- Stiffens the 2 mm steel top of a machine desk, 810 mm wide, under an XY stage. Two are used, centred 40 and 240 mm behind the desk's front; 400 a year.
- Datum: the desk's left side (x) and the underside of its top.
- Lies under the top. M6 screws from above come down on the part's centre line at x 39.5 and 489.5 and need threads beneath.
- Side walls: inside faces at x 1.5 and 808.5. The front left corner is rounded, 48.5 mm radius inside.
- A drawer passes below, its rim 33 mm under the top. Its two rails hang from this part's underside at x 99 and 761.
- A 2.6 mm mouse lead crosses from front to back at x 655, 19 mm under the top.
- Worst load: 320 N down at x 489.5.
- Inside the cabinet, in a dry workshop.

The drawer leaves 33 mm, so I use a channel 28 mm deep and 40 mm wide, open downward. It is laser-cut from 2 mm DC01 and bent twice, which needs no tooling, then welded under the top and powder coated with the cabinet.

It runs from x 14 to 807.5. The left end stops short because the rounded corner's wall reaches x 12 at the front stiffener's edge. One part then fits both places.

Two 8 mm holes take the collars of M6 weld nuts. A notch 24 mm wide and 13 mm high in both legs lets the mouse lead through.

That notch is the weakest section. The right end carries 192 N, so the bending moment at the notch's near edge is 192 x 164 mm = 31 N m. Counting 80 mm of the welded top as part of the beam, the stress is about 100 MPa, below the 140 MPa at which DC01 may begin to yield.

CAD program (build123d, mm):

```python
"""Stage stiffener."""

from build123d import *

WELD_HOLE = {6: 8, 8: 10.5, 12: 14.8}  # DIN 929
DESK_W = 810
SHEET, DECK = 1.5, 2
STIFFENER_W = 40
STIFFENER_H = 28
MOUSE_LEAD_X = 655
BASE_ROWS = (40, 240)
BASE_SCREWS = [(x, y) for x in (39.5, 489.5) for y in BASE_ROWS]
NORMALS = {"+x": (1, 0, 0), "-x": (-1, 0, 0), "+y": (0, 1, 0), "-y": (0, -1, 0), "+z": (0, 0, 1), "-z": (0, 0, -1)}
PLANES = {"x": Plane.YZ, "y": Plane.XZ, "z": Plane.XY}
DOWN = (Align.CENTER, Align.CENTER, Align.MAX)
CUT = Mode.SUBTRACT


def on(side, at, points=((0, 0),)):
    """Places on the face that looks toward side; a point gives the other two coordinates, in the order x, y, z."""
    k = "xyz".index(side[1])
    return [Plane((*p[:k], at, *p[k:]), x_dir=(0, 1, 0) if k == 0 else (1, 0, 0), z_dir=NORMALS[side]).location for p in points]


def outline(points):
    """A polygon; a third number rounds that corner."""
    with BuildSketch() as sketch:
        Polygon(*[p[:2] for p in points], align=None)
        for x, y, radius in (p for p in points if len(p) == 3):
            fillet(sketch.vertices().sort_by_distance((x, y, 0))[0], radius)
    return sketch.sketch


def rect(u0, u1, v0, v1, radius=None):
    return outline([(*p, radius) if radius else p for p in ((u0, v0), (u1, v0), (u1, v1), (u0, v1))])


def centred(width, height, radius=None, at=(0, 0)):
    return rect(at[0] - width / 2, at[0] + width / 2, at[1] - height / 2, at[1] + height / 2, radius)


def folded(points, t, radius=None):
    """The section of a bent sheet whose metal lies left of the line; the inside radius is t unless given."""
    line, radius = [Vector(p) for p in points], radius or t
    ways = [(b - a).normalized() for a, b in zip(line, line[1:])]
    near, far = [], []
    for p, before, after in zip(line, ways[:1] + ways, ways + ways[-1:]):
        q, turn = p + Vector(0, 0, 1).cross(before + after) * (t / (1 + before.dot(after))), before.cross(after).Z
        near.append((p.X, p.Y, radius + t * (turn > 0))[: 2 + (abs(turn) > 1e-6)])
        far.append((q.X, q.Y, radius + t * (turn < 0))[: 2 + (abs(turn) > 1e-6)])
    return outline(near + far[::-1])


def prism(sketch, axis, start, end, mode=Mode.ADD):
    """Extrudes a sketch along an axis, from start to end."""
    way = Vector(NORMALS["+" + axis])
    extrude(Pos(way * start) * (PLANES[axis] * sketch), end - start, dir=way, mode=mode)


def bore(places, d, depth, lead=0):
    with Locations(*places):
        Cylinder(d / 2, depth, align=DOWN, mode=CUT)
        if lead:
            Cone(d / 2, d / 2 + lead, lead, align=DOWN, mode=CUT)


def stiffener_section(width, height):
    half = width / 2
    return folded([(half, -height), (half, 0), (-half, 0), (-half, -height)], DECK)


with BuildPart() as channel:
    prism(stiffener_section(STIFFENER_W, STIFFENER_H), "x", 14, DESK_W - SHEET - 1)
    prism(centred(24, 26, 6, (MOUSE_LEAD_X, -STIFFENER_H)), "y", -STIFFENER_W, STIFFENER_W, CUT)
    bore(on("+z", 0, [(x, 0) for x, y in BASE_SCREWS if y == BASE_ROWS[0]]), WELD_HOLE[6], DECK)

result = channel.part
```
